A delivery robot's battery goes in from below, and this part carries it. Take the centre of the battery bay, on the underside of the chassis plate, as the datum; y runs lengthwise.

- Battery: 122.4 × 244.4 mm, 5.4 kg, on a soft pad. As it rises it plugs into a floating connector, so it may shift lengthwise by 1 mm at most.
- Bay in the 5 mm plate: 168 × 256 mm.
- Four M5 threads in the plate at (±92, ±95).
- Two hold-downs clamp the battery from above. Their feet need M4 threads at (±75, ±35).
- Nothing may hang more than 7 mm below the plate, screw heads included.
- Jolts of 3 g; damp air from mopped floors.
- 300 a year.

With only 7 mm of height below the plate, a flat sheet under the bay is the natural form. I laser cut it from 2.5 mm mild steel, bend it and zinc plate it against damp.

The sheet is 200 × 226 mm and overlaps the bay's long sides by 16 mm, where four 5.5 mm holes take the M5 screws. The battery's 53 N over the 184 mm between the screw rows gives about 1.7 N m, or 7 MPa. A 3 g jolt makes it 22.

A 90 mm wide strip runs on at each end and turns up 20 mm. The inner faces are 246 mm apart, so the battery has 0.8 mm at each end and meets its connector. Outside they measure 251 mm and pass the 256 mm bay.

Four 5.4 mm holes take self-clinching M4 nuts, pressed in from below, so the hold-downs are screwed from above with no loose nuts.

CAD program (OpenSCAD, mm):

```openscad
// Battery tray.

$fn = 96;

SIDES = [-1, 1];
BATTERY = [122.4, 244.4, 140];
TRAY_T = 2.5;
TRAY_HALF = 100;
TRAY_SCREWS = [for (y = [-95, 95], s = SIDES) [s * 92, y]];
HOLD_SCREW = [75, 35];
CLEAR_M5 = 5.5;  // clearance hole for metric screws
CLINCH_M4 = 5.4;  // shank of self-clinching nuts

end = BATTERY[1] / 2 + 0.8;
end_height = 20;
end_width = 90;
corner_r = 8;
eps = 0.01;

module oblong(width, height, r) {
    offset(r = r)
        square([width - 2 * r, height - 2 * r], center = true);
}

// An upright outline from bottom to top, with its lower corners rounded.
module trough(half, bottom, top, r) {
    hull() {
        for (s = SIDES)
            translate([s * (half - r), bottom + r])
                circle(r);
        translate([-half, bottom + r])
            square([2 * half, top - bottom - r]);
    }
}

// The section of a bent sheet: the inner radius is one thickness.
module bent_section(half, height, t) {
    difference() {
        trough(half + t, -t, height, 2 * t);
        trough(half, 0, height + eps, t);
    }
}

// Holes through the tray's floor.
module holes(places, d) {
    for (p = places)
        translate([p[0], p[1], -TRAY_T - eps])
            cylinder(d = d, h = TRAY_T + 2 * eps);
}

function hold_down_screws() =
    [for (s = SIDES, v = SIDES) [s * HOLD_SCREW[0], v * HOLD_SCREW[1]]];

module tray() {
    difference() {
        union() {
            translate([0, 0, -TRAY_T])
                linear_extrude(TRAY_T)
                    oblong(2 * TRAY_HALF, 2 * end - 20, corner_r);
            rotate([90, 0, 90])
                linear_extrude(end_width, center = true)
                    bent_section(end, end_height, TRAY_T);
        }
        holes(TRAY_SCREWS, CLEAR_M5);
        holes(hold_down_screws(), CLINCH_M4);
    }
}

tray();
```
